When a robot is put on its dock, a sprung fork closes round a pin at each side and charges the battery with 13.8 V and 0.5 A. Distances are from the end face of the plastic block that holds the pin.

- Outside: the fork is 5 mm wide, centred at 6.75 mm. It takes a round neck of 5.5 mm and needs a head of 7 mm beyond it.
- Inside: a 6 mm hole, 15 mm deep. An 8 mm wide channel runs inward behind it. Its round end is centred at 10.5 mm, and its floor is 1.5 mm from the hole's axis.
- A ring tag, 5.5 mm across and 0.8 mm thick, lies on that floor. An M3 screw, 8 mm long, fixes it at 10.5 mm and must also keep the pin from coming out or turning. Beyond the pin, a 3.4 mm hole in the block takes the screw's end; it reaches 7 mm from the pin's axis.
- The pin is docked several times a day, in a dry room.
- Two go into each robot, so 400 a year.

Current, wear at the fork and a small thread all suit free-cutting brass. I turn the pin from 7.94 mm hexagon bar.

Outside the block, the first 4 mm stay hexagonal and form the shoulder. The 5.5 mm neck then runs from 4 to 9.5 mm and gives the 5 mm fork a quarter of a millimetre each side. The 7 mm head ends at 14 mm and keeps the fork from sliding off.

The shank is 5.94 mm across and 14.5 mm long, so it stops short of the hole's bottom and the shoulder seats first. A flat is milled 1.5 mm from the axis, from 6.5 mm inward to the end. It lies level with the channel's floor, and the tag touches brass over nearly its whole ring. The M3 thread through the flat has 4.5 mm of metal. Its screw goes on into the block and locks the pin both ways.

The part in OpenSCAD (millimetres):

```openscad
// Contact pin.

$fn = 96;
eps = 0.01;

PIN_D = 6;
PIN_IN = 14.5;
PIN_HEX = 7.938;
PIN_OUT = 14;
PIN_NECK = [5.5, 4, 9.5];  // diameter, from and to: it lies between the hexagon and the head
PIN_FLAT = 1.5;
PIN_SCREW = 10.5;
PIN_SCREW_D = 3;
LEAD_CHANNEL = 8;

PIN_SHANK_D = PIN_D - 0.06;
PIN_COLLAR_D = 10;  // round that chamfers the corners of the hexagon
PIN_HEAD_D = 7;
PIN_LEAD = 0.6;
PIN_COLLAR_LEAD = 0.5;  // on the neck side of the hexagon
PIN_FLAT_END = LEAD_CHANNEL / 2 - PIN_SCREW;

// (radius, height) corners, from the shank up to the head
PIN = [
    [0, -PIN_IN],
    [PIN_SHANK_D / 2 - PIN_LEAD, -PIN_IN],
    [PIN_SHANK_D / 2, -PIN_IN + PIN_LEAD],
    [PIN_SHANK_D / 2, 0],
    [PIN_COLLAR_D / 2 - PIN_LEAD, 0],
    [PIN_COLLAR_D / 2, PIN_LEAD],
    [PIN_COLLAR_D / 2, PIN_NECK[1] - PIN_COLLAR_LEAD],
    [PIN_COLLAR_D / 2 - PIN_COLLAR_LEAD, PIN_NECK[1]],
    [PIN_NECK[0] / 2, PIN_NECK[1]],
    [PIN_NECK[0] / 2, PIN_NECK[2]],
    [PIN_HEAD_D / 2, PIN_NECK[2]],
    [PIN_HEAD_D / 2, PIN_OUT - PIN_LEAD],
    [PIN_HEAD_D / 2 - PIN_LEAD, PIN_OUT],
    [0, PIN_OUT]
];

module hexagon_bar() {
    translate([0, 0, -PIN_IN - eps])
        cylinder(r = PIN_HEX / 2 / cos(30), h = PIN_IN + PIN_OUT + 2 * eps, $fn = 6);
}

module flat() {
    translate([-PIN_D / 2, PIN_FLAT, PIN_FLAT_END - PIN_IN])
        cube([PIN_D, PIN_D, PIN_IN]);
}

module screw_hole() {
    translate([0, 0, -PIN_SCREW])
        rotate([90, 0, 0])
            cylinder(d = PIN_SCREW_D, h = 2 * PIN_D, center = true);
}

difference() {
    intersection() {
        hexagon_bar();
        rotate_extrude() polygon(PIN);
    }
    flat();
    screw_hole();
}
```
